A hard drive's cover must keep dust out for years, though it is only 0.6 mm steel and is held by six screws at its edge. This seal lies between cover and base. Datum: x from the middle, y from the front, z from the underside.

- The cover's inner face comes to rest at z 23.4, on metal pads. The base's sealing land is at z 22.1.
- The land surrounds the disk chamber. It is narrowest beside the disks, from x 48.5 to 50.5.
- Screws, each with a pad 4.6 mm across, at (40.5, 4.5), (−35.5, 6.5), (±47.5, 80.5) and (±33, 143.5). The seal passes inside them; at y 80.5 the chamber reaches x ±43.2.
- Total push on the cover: 200 N at most, or it bows.
- Inside and outside pressure are equal.
- 5 to 60 °C. The cover may be taken off for repair.
- 500,000 a year.

A thin cover with few screws wants a seal that pushes softly, yet follows uneven faces. I use EPDM of 30 Shore A, moulded and cured onto the primed cover. A loose ring this thin would twist as it is laid, while this one comes off with the cover.

The bead is 1.8 mm high in a gap of 1.3 mm, so it is squeezed by 0.5 mm, or 28%. That is a high figure, and even the soft rubber does not pay for it. A long bead cannot spread along its length, and rubber stiffens as it is squeezed: with 1.3/1.8 = 0.722 of the height left, the strain of 0.28 counts as (1/0.722³ − 0.722)/3 ≈ 0.645. At about 1.2 MPa, 1.0 mm mean width and 450 mm of length, the push is 1.2 × 0.645 × 1.0 × 450 ≈ 350 N, some 150 N over the limit.

So the bead as drawn would bow the cover. Before the mould is cut, its height must come down from 1.8 to 1.6 mm and its root from 1.3 to 1.1 mm, with the same slant of the flanks. It is then 0.82 mm wide on average and squeezed by 0.3 mm, or 19%, which counts as 0.35, and the push is 1.2 × 0.35 × 0.82 × 450 ≈ 155 N. That leaves room for rubber 5 Shore harder, which pushes about a fifth more.

Its root is 1.3 mm wide, which fits the 2 mm land beside the disks. The flanks lean in by 10°, so the bead leaves the mould easily and the narrow tip gives way first. The path keeps inside all six screws and turns its corners with radii of 2 to 3 mm.

The part in CadQuery (millimetres):

```python
"""Gasket. A tapered bead of 30 Shore A, cured on the cover and squeezed 0.5"""

import math

import cadquery as cq

RIM = 23.4
GASKET_W, GASKET_T, GASKET_TAPER = 1.3, 1.8, 10
GASKET = [(35, 1.5, 2), (40.5, 11, 2), (49.3, 17.4, 3), (49.3, 68.3, 3), (44.3, 75, 3), (44.3, 82.7, 3), (48.4, 88.7, 3), (48.4, 133.4, 3), (41.5, 140.3, 3), (25.4, 140.3, 3), (22.4, 142.4, 3),
          (-22.4, 142.4, 3), (-25.4, 140.3, 3), (-41.5, 140.3, 3), (-48.4, 133.4, 3), (-48.4, 88.7, 3), (-44.3, 82.7, 3), (-44.3, 75, 3), (-49.3, 68.3, 3), (-49.3, 15.5, 3), (-33, 11, 3), (-26, 1.5, 3)]


def outline(points):
    """A flat face through (x, y, corner radius)."""
    face = cq.Face.makeFromWires(cq.Wire.makePolygon([cq.Vector(x, y, 0) for x, y, _ in points], close=True))
    for x, y, radius in points:
        corner = min(face.Vertices(), key=lambda v: (v.Center() - cq.Vector(x, y, 0)).Length)
        face = face.fillet2D(radius, [corner])
    return face


def tapered(path, top, bottom):
    """A solid between the path offset by top at the rim and by bottom under the bead."""
    upper = path.offset2D(top)[0].moved(cq.Location(cq.Vector(0, 0, RIM)))
    lower = path.offset2D(bottom)[0].moved(cq.Location(cq.Vector(0, 0, RIM - GASKET_T)))
    return cq.Workplane(obj=cq.Solid.makeLoft([upper, lower], True))


path = outline(GASKET).outerWire()
half_top = GASKET_W / 2
half_bottom = half_top - GASKET_T * math.tan(math.radians(GASKET_TAPER))

gasket = tapered(path, half_top, half_bottom).cut(tapered(path, -half_top, -half_bottom))

result = gasket
```
